To give a toy drone's camera a dark face, 60,000 heads a year need a cover over the flat front of the head that leaves a bright metal frame showing round it. The frame is 22.2 x 17.1 mm outside, its corners rounded to 3 mm and its sides slightly bowed, with a band 1.8 mm wide, flush with a plastic pad inside it; the lens sits 5 mm to one side of the middle, with a 5.6 mm barrel whose front ends 0.1 mm behind that surface and clear glass 4.6 mm across.

The cover carries no load and lies on a flat surface, so tinted polycarbonate film with its own adhesive is enough. At 0.25 mm it cuts cleanly on a steel-rule die, and needs no mould.

Its outline follows the frame's, 0.6 mm further in, so an even bright rim stays visible. That makes it 21.0 x 15.9 mm. It overlaps the metal band by 1.2 mm all round and sticks to the pad inside as well, which helps to hold the frame on.

The window is 4.9 mm across, 5 mm off the middle. It clears the 4.6 mm glass by 0.15 mm all round and hides the rim of the 5.6 mm barrel.

CAD program (CadQuery, mm):

```python
"""Camera faceplate."""

import cadquery as cq

HEAD_W, HEAD_H, HEAD_R, HEAD_BULGE = 22.2, 17.1, 3.0, (0.8, 0.85)  # over the bright rim; the sides and the top bow out
BEZEL_W = 0.6  # what the faceplate leaves free of the bright frame
FACE_T = 0.25  # tinted self-adhesive film
LENS_X = -5
LENS_WINDOW = 4.9


def head_plan(inset):
    w, h = HEAD_W / 2 - inset, HEAD_H / 2 - inset
    x, y = w - HEAD_BULGE[0], h - HEAD_BULGE[1]
    return (
        cq.Sketch()
        .arc((x, -y), (w, 0), (x, y))
        .arc((x, y), (0, h), (-x, y))
        .arc((-x, y), (-w, 0), (-x, -y))
        .arc((-x, -y), (0, -h), (x, -y))
        .assemble()
        .vertices()
        .fillet(HEAD_R - inset)
        .reset()
    )


face = head_plan(BEZEL_W).push([(LENS_X, 0)]).circle(LENS_WINDOW / 2, mode="s").reset()
plate = cq.Workplane("XY").placeSketch(face).extrude(FACE_T)

result = plate
```
